Design the outer end of a battery cell's negative pole, to which the pack builder laser-welds an aluminium busbar.

Heights are from the face where it meets the copper foot below, which is 16 mm across.

- Busbar face: 6.8 mm up, on a round pole 16 mm across.
- Up to 2.2 mm the part stands in a rubber sleeve of 16 mm bore. It is pushed through that sleeve from below, top end first.
- From 2.2 to 6.5 mm a glass-filled plastic collar is moulded round it. The collar rests on the lid and must hold the pole both up and down, and keep it from turning.
- The busbar welder presses on the top with 300 N.
- It carries 75 A continuously, and the joint to the copper must not loosen in 15 years.
- 2,000,000 are needed a year.

An aluminium busbar calls for an aluminium face, and 1050 is nearly pure, so it welds and conducts well. The head starts as a plain slug that is friction-welded to the copper foot, and it is turned afterwards so that both run true.

It is a 16 mm cylinder, 6.8 mm high. A groove 1.5 mm wide and 14 mm in diameter runs from 3.7 to 5.2 mm, in the middle of the collar's height. The plastic fills it and locks the pole both ways. The groove's shoulder has π/4 x (16² - 14²) = 47 mm², less 63 x 0.04 = 2.5 mm² for the knurl described below, so 300 N bears on the plastic with 6.7 MPa.

Nothing on a plain round pole would keep it from turning in the collar. So a straight knurl of 63 grooves, 0.2 mm deep, runs 0.8 mm to each side of the locking groove. Its flanks have 63 x 0.2 x 1.6 = 20 mm² against turning, and a twist of 1 Nm bears on the plastic with 6.3 MPa. The knurl lies between 2.9 and 6.0 mm, within the collar's height, and the plain pole at both ends keeps the melt from running out along it. It is rolled before the last turning cut, which takes the raised crests down to 16 mm, and is then brushed free of burrs, so that it passes through the rubber sleeve.

The neck still has 154 mm², or 0.5 A/mm² at 75 A.

A 0.2 mm chamfer at the top leads the pole into the rubber sleeve without cutting it, and leaves a flat 15.6 mm across for the weld.

CAD program (CadQuery, mm):

```python
"""Negative pole head. Aluminium above the bond line, so that an aluminium busbar can be welded on.

z = 0 is the underside of the copper foot, 4.3 mm below the bond line.
"""

import cadquery as cq

HEIGHT = 140
FILM = 0.1
PATCH_T = 0.5
LID_TOP = HEIGHT - PATCH_T - FILM
LID_T = 3
LID_Z = LID_TOP - LID_T
POLE_D = 16
POLE_TOP = HEIGHT + 3.5
POLE_CHAMFER = 0.2  # leads the ring on
GROOVE_D, GROOVE_W, GROOVE_Z = 14, 1.5, LID_TOP + 1  # the collar locks in here
KNURL_DEPTH, KNURL_L, KNURL_N = 0.2, 0.8, 63  # KNURL_L: length on each side of the groove; it keeps the pole from turning in its collar
FLANGE_T = 2.5
STOP_T = 1.5
POLE_Z = LID_Z - STOP_T - FLANGE_T
BOND_Z = LID_Z + 0.3  # copper meets aluminium inside the ring's sleeve

groove = (
    cq.Workplane("XY")
    .workplane(offset=GROOVE_Z - POLE_Z)
    .circle(POLE_D / 2)
    .circle(GROOVE_D / 2)
    .extrude(GROOVE_W)
)

knurl = (
    cq.Workplane("XY")
    .workplane(offset=GROOVE_Z - KNURL_L - POLE_Z)
    .polarArray(POLE_D / 2, 0, 360, KNURL_N)
    .polygon(4, 2 * KNURL_DEPTH)  # the inner half of each square cuts a V into the pole
    .extrude(GROOVE_W + 2 * KNURL_L)
)

result = (
    cq.Workplane("XY")
    .workplane(offset=BOND_Z - POLE_Z)
    .circle(POLE_D / 2)
    .extrude(POLE_TOP - BOND_Z)
    .faces(">Z")
    .edges()
    .chamfer(POLE_CHAMFER)
    .cut(groove)
    .cut(knurl)
)
```
